A bracket on the side of our tracked robot keeps the lower track run from rising too far when it rides over a stair nose. It is 5052 aluminium sheet, 3 mm thick and 76 mm wide. Measured from the hull wall, its upright is 50 mm high, and its level leg runs out 70 mm before turning down. The inside bend at the wall has a 4 mm radius, and the outer bend starts at 63 mm. Four screws with 10.5 mm heads hold the upright, 11 mm either side of the middle, 17 and 39 mm above the leg.

Half the robot can land on one bracket: 790 N upward, 58 mm from the wall, shock included. The leg can't take that alone. Design what stiffens it, above the leg. It gets wet and muddy. We need 240 a year.

Where the bend ends, 7 mm from the wall, the load's moment is 790 × 51 = 40 Nm. The bare leg has a section modulus of 76 × 3²/6 = 114 mm³, so it would see about 350 MPa, far past the yield of 5052. A triangular web on the middle line cures that. At 48 mm high it makes a T-section with the leg, and the stress drops to about 20 MPa.

I cut it by laser from the bracket's own 3 mm 5052 sheet, so the two weld together and are coated as one. Its inner corner is cut off by 5 × 5 mm to clear the 4 mm bend. The toe stops at 60 mm, 3 mm before the outer bend, and is left 3 mm high so that it isn't a feather edge under the weld. On the middle line it stands 4 mm clear of the screw heads, so a key still reaches them.

The part in build123d (millimetres):

```python
"""Skid gusset: the web of the bracket, or skid. It lies on its side: x runs out from the hull wall, y up from the top of the leg."""

from math import acos, atan2, cos, degrees, hypot, radians, sin
from build123d import *

SKID_OUT = 70
SKID_T = 3


def polar(r, angle, about=(0, 0)):
    return about[0] + r * cos(radians(angle)), about[1] + r * sin(radians(angle))


def wrap(circles):
    """The face inside a line drawn anticlockwise round circles (x, y, r); a negative r is a hollow corner, 0 a sharp one."""
    pairs = list(zip(circles, circles[1:] + circles[:1]))
    normals = [degrees(atan2(b[1] - a[1], b[0] - a[0]) - acos((a[2] - b[2]) / hypot(b[0] - a[0], b[1] - a[1]))) for a, b in pairs]
    edges = []
    for k, (a, b) in enumerate(pairs):
        if a[2]:
            sweep_angle = (normals[k] - normals[k - 1]) % 360 - 360 * (a[2] < 0)
            edges.append(Edge.make_three_point_arc(*(polar(a[2], normals[k - 1] + sweep_angle * f, a) for f in (0, 0.5, 1))))
        edges.append(Edge.make_line(polar(a[2], normals[k], a), polar(b[2], normals[k], b)))
    return Face(Wire(edges))


def rounded(corners, radius=0):
    """A polygon through corners (x, y) or (x, y, fillet radius)."""
    if sum(a[0] * b[1] - a[1] * b[0] for a, b in zip(corners, corners[1:] + corners[:1])) < 0:
        corners = corners[::-1]
    circles = []
    for before, here, after in zip(corners[-1:] + corners, corners, corners[1:] + corners[:1]):
        r, point = here[2] if len(here) > 2 else radius, Vector(*here[:2])
        back, on = (Vector(*before[:2]) - point).normalized(), (Vector(*after[:2]) - point).normalized()
        centre = point + (back + on).normalized() * (r / sin(acos(back.dot(on)) / 2)) if r else point
        circles.append((centre.X, centre.Y, r if on.cross(back).Z > 0 else -r))
    return wrap(circles)


def slab(face, z0, z1, mode=Mode.ADD, plane=Plane.XY):
    """Extrudes a sketch between two heights."""
    extrude(plane.offset(min(z0, z1)) * face, abs(z1 - z0), dir=plane.z_dir, mode=mode)


with BuildPart() as p:
    slab(rounded([(SKID_T + 5, 0), (SKID_OUT - 10, 0), (SKID_OUT - 10, 3), (SKID_T + 3, 48), (SKID_T, 48), (SKID_T, 5)]), 0, SKID_T)

result = p.part
```
